Design the outer cover of the left knee drive (seen from the front) on a child's walking frame. Datum: knee axis; u down the leg, v forward, w outward from the drive's inner face.

- Housing: a 48 mm radius head with its rim at w = 23 as far as u = 40; then a body with its rim at w = 18, 26 mm half width at u = 40 and 35 mm at u = 115, ending in a round of 30 mm radius at u = 236.
- M3 screws come up through the housing at (86, ±27) and (144, ±28.5).
- Highest contents: screw heads at w = 53.8, near u = 20 to 32 on the centreline.
- Cables enter at the rear rim: a 10 mm grommet at (121, −33.5), heading 42° forward of straight down, and a 6 mm one at (226, −21), 45° forward of straight up. Grip both.
- A 4 mm brake handle, screwed in last, leaves to the rear at u = 0, w = 37.5, and swings 10° each way.
- Keep below w = 63. It gets knocks and wiping. 50 a year.

Fifty a year and a free-form shape point to filament printing. PETG takes knocks better than a brittle plastic, and paint gives a surface that wipes clean.

The wall is 2.4 mm. A dome with a 20 mm edge radius covers the head, and a ridge runs from it over the rest of the drive. The ridge tops out at w = 57, so its inside, at 54.6, clears the highest screw heads by 0.8 mm. The rim steps from w = 23 to 18 with the housing.

Four solid posts rise from the rim to the roof. Each has a 4 mm hole, 7.5 mm deep, for a melted-in M3 insert, so no screw shows outside.

The cable notches are 9 and 5.4 mm wide, a little less than their grommets, which grips the cables. They are open at the rim, so the cover lifts off over them. A slot 5.2 mm high and about 22 mm long gives the brake handle its full swing.

The part in FreeCAD (millimetres):

```python
"""Left shank cover."""

import math
import FreeCAD as App
import Part
from FreeCAD import Vector

HEAD_R, HOUSING_T, STEP = 48, 23, 5
OUTER_STEP_U = 40
RIM_W = HOUSING_T - STEP
COVER_SCREWS = [(86, 27), (86, -27), (144, 28.5), (144, -28.5)]  # u and v of the screws that come up through the housing
LEVER_R = (22, 33)
LEVER_SWING = 20
LEVER_W = 37.5
HANDLE_D = 4
HANDLE_PLAY = 0.6
COVER_WALL, DOME_W, DOME_ROUND, COVER_BOSS_D = 2.4, 48, 20, 8
COVER = [(-26, 24, 57, 3), (0, 24, 57, 3), (40, 26.2, 57, 3), (65, 29.2, 56.5, 3), (90, 32.2, 56, 2.9), (115, 35, 56, 2.8),
         (145, 33.4, 55.5, 2.8), (175, 31.7, 54, 2.8), (205, 30.1, 52, 2.8), (236, 30, 51, 2.8)]
COVER_ENDS = (22, 30)
GROMMET_D = 9
BODY_ENTRY = (121, 33.5, RIM_W + GROMMET_D / 2, -42)
SOLE_GROMMET_D = 5.4
SOLE_ENTRY = (226, 21, RIM_W + SOLE_GROMMET_D / 2, -135)


def smooth(rows, x):
    """The row at x, on curves that pass through the given rows and never overshoot them."""
    rates = [[(v - u) / (b[0] - a[0]) for u, v in zip(a[1:], b[1:])] for a, b in zip(rows, rows[1:])]
    slopes = [rates[0], *([2 * p * q / (p + q) if p * q > 0 else 0 for p, q in zip(a, b)] for a, b in zip(rates, rates[1:])), rates[-1]]
    k = min(max(sum(r[0] <= x for r in rows) - 1, 0), len(rows) - 2)
    h = rows[k + 1][0] - rows[k][0]
    t = (x - rows[k][0]) / h
    return [(1 + 2 * t) * (1 - t) ** 2 * a + t * (1 - t) ** 2 * h * p + t * t * (3 - 2 * t) * b + t * t * (t - 1) * h * q
            for a, b, p, q in zip(rows[k][1:], rows[k + 1][1:], slopes[k], slopes[k + 1])]


def spline(points, start, end):
    """A cubic spline that passes the points at parameters 0, 1, 2..., with these exact derivatives at its ends."""
    n = len(points) - 1
    poles = [points[0], points[0] + start / 3, *points[1:-1], points[-1] - end / 3, points[-1]]
    ratios = [0, 0]
    for i in range(2, n + 1):
        before, after = 3 if i == 2 else 2, 3 if i == n else 2
        pivot = 12 - before - after - before * ratios[-1]
        poles[i] = (points[i - 1] * 12 - poles[i - 1] * before) / pivot
        ratios.append(after / pivot)
    for i in range(n, 1, -1):
        poles[i] = poles[i] - poles[i + 1] * ratios[i]
    curve = Part.BSplineCurve()
    curve.buildFromPolesMultsKnots(poles, [4] + [1] * (n - 1) + [4], [float(k) for k in range(n + 1)], False, 3)
    return curve.toShape()


def arch(x, y0, y1, base, top, n, skirt):
    """An arch across X over y0 to y1; n: 2 an ellipse, 6 nearly square. It stands on a straight skirt."""
    turns = [k * math.pi / 400 for k in range(401)]
    fine = [Vector(x, (y0 + y1) / 2 + (y1 - y0) / 2 * math.copysign(abs(math.cos(t)) ** (2 / n), math.cos(t)), base + (top - base) * (math.sin(t) ** (2 / n) if 0 < k < 400 else 0))
            for k, t in enumerate(turns)]
    run = [0]
    for a, b in zip(fine, fine[1:]):
        run.append(run[-1] + (b - a).Length)
    points = [fine[0]]
    for k in range(1, 14):
        s = run[-1] * k / 14
        i = sum(r <= s for r in run) - 1
        points.append(fine[i] + (fine[i + 1] - fine[i]) * ((s - run[i]) / (run[i + 1] - run[i])))
    points.append(fine[-1])
    points[0], points[-1] = (p - Vector(0, 0, skirt) for p in (points[0], points[-1]))
    curve = spline(points, Vector(0, 0, run[-1] / 14), Vector(0, 0, -run[-1] / 14))
    return Part.Wire([curve, Part.LineSegment(points[-1], points[0]).toShape()])


def vault(rows, base, ends, wall=0.0):
    """A smooth solid on the plane z = base through rows (x, y0, y1, top, n), rounded off over ends; with wall, the room inside it."""
    first, last = rows[0][0] + ends[0], rows[-1][0] - ends[1]
    angles = [math.radians(a) for a in (83, 72, 60, 45, 30, 15)]
    count = round((last - first) / 11)
    stations = [(first - (ends[0] - wall) * math.sin(a), math.cos(a), math.cos(a)) for a in angles]
    stations += [(first + (last - first) * k / count, 1, 1) for k in range(count + 1)]
    stations += [(last + (ends[1] - wall) * math.sin(a), math.cos(a), math.cos(a) ** 0.8) for a in angles[::-1]]
    arches = []
    for x, narrow, low in stations:
        y0, y1, top, n = smooth(rows, x)
        slope = (smooth(rows, x + 1)[2] - smooth(rows, x - 1)[2]) / 2
        y, half = (y0 + y1) / 2, ((y1 - y0) / 2 - wall) * narrow
        arches.append(arch(x, y - half, y + half, base, base + (top - wall * math.hypot(1, slope) - base) * low, n, 0.6 * (wall > 0)))
    return Part.makeLoft(arches, True, False, False, 8)


def bores(part, points, d, top, bottom):
    """Cuts upright holes in the part."""
    return part.cut([Part.makeCylinder(d / 2, top - bottom, Vector(x, y, bottom)) for x, y in points])


def slot(length, d):
    """A slot's face on XY, along X; length: between the centres of its round ends."""
    h, r = length / 2, d / 2
    outline = [Part.LineSegment(Vector(-h, -r, 0), Vector(h, -r, 0)),
               Part.Arc(Vector(h, -r, 0), Vector(h + r, 0, 0), Vector(h, r, 0)),
               Part.LineSegment(Vector(h, r, 0), Vector(-h, r, 0)),
               Part.Arc(Vector(-h, r, 0), Vector(-h - r, 0, 0), Vector(-h, -r, 0))]
    return Part.Face(Part.Wire([c.toShape() for c in outline]))


def entry(u, v, w, heading, side=-1):
    """Where a cable passes the cover's rim on that side: Z points the way in."""
    a = math.radians(heading)
    x_dir, z_dir = Vector(0, 0, 1), Vector(math.cos(a), side * math.sin(a), 0)
    return App.Placement(Vector(u, side * v, w), App.Rotation(x_dir, z_dir.cross(x_dir), z_dir, "ZXY"))


def cover_shell():
    rows = [(u, -half, half, top, n) for u, half, top, n in COVER]

    def solid(wall):
        dome = Part.makeCylinder(HEAD_R - wall, DOME_W - wall - RIM_W - 1, Vector(0, 0, RIM_W + 1))
        dome = dome.makeFillet(DOME_ROUND - wall, [max(dome.Edges, key=lambda e: e.CenterOfMass.z)])
        dome = dome.cut(Part.makeBox(200, 200, 20, Vector(OUTER_STEP_U + 1 - 200, -100, HOUSING_T - 1 - 20)))
        return dome.fuse(vault(rows, RIM_W, COVER_ENDS, wall))

    room = bores(solid(COVER_WALL), COVER_SCREWS, COVER_BOSS_D + 0.4, 70, 0)
    cover = solid(0).cut(room)
    cover = cover.cut(Part.makeBox(200, 200, 20, Vector(OUTER_STEP_U + 0.2 - 200, -100, HOUSING_T - 20)))
    return bores(cover, COVER_SCREWS, 4, RIM_W + 7.5, RIM_W - 1)  # for M3 inserts


def cover_with(*notches):
    cover = cover_shell()
    for plane, d in notches:
        notch = slot(d, d).translated(Vector(-d / 2, 0, -9)).extrude(Vector(0, 0, 18))
        cover = cover.cut(notch.transformed(plane.toMatrix()))
    # for the brake's handle, on the side to the rear
    handle = slot(2 * HEAD_R * math.tan(math.radians(LEVER_SWING / 2)), HANDLE_D + 2 * HANDLE_PLAY).extrude(Vector(0, 0, -HEAD_R))
    plane = App.Placement(Vector(0, LEVER_R[1], LEVER_W), App.Rotation(Vector(1, 0, 0), 90))
    return cover.cut(handle.transformed(plane.toMatrix())).removeSplitter()


def make_right_shank_cover():
    return cover_with((entry(*BODY_ENTRY, 1), GROMMET_D), (entry(*SOLE_ENTRY, 1), SOLE_GROMMET_D))


result = make_right_shank_cover().mirror(Vector(0, 0, 0), Vector(0, 1, 0))
Part.show(result)
```
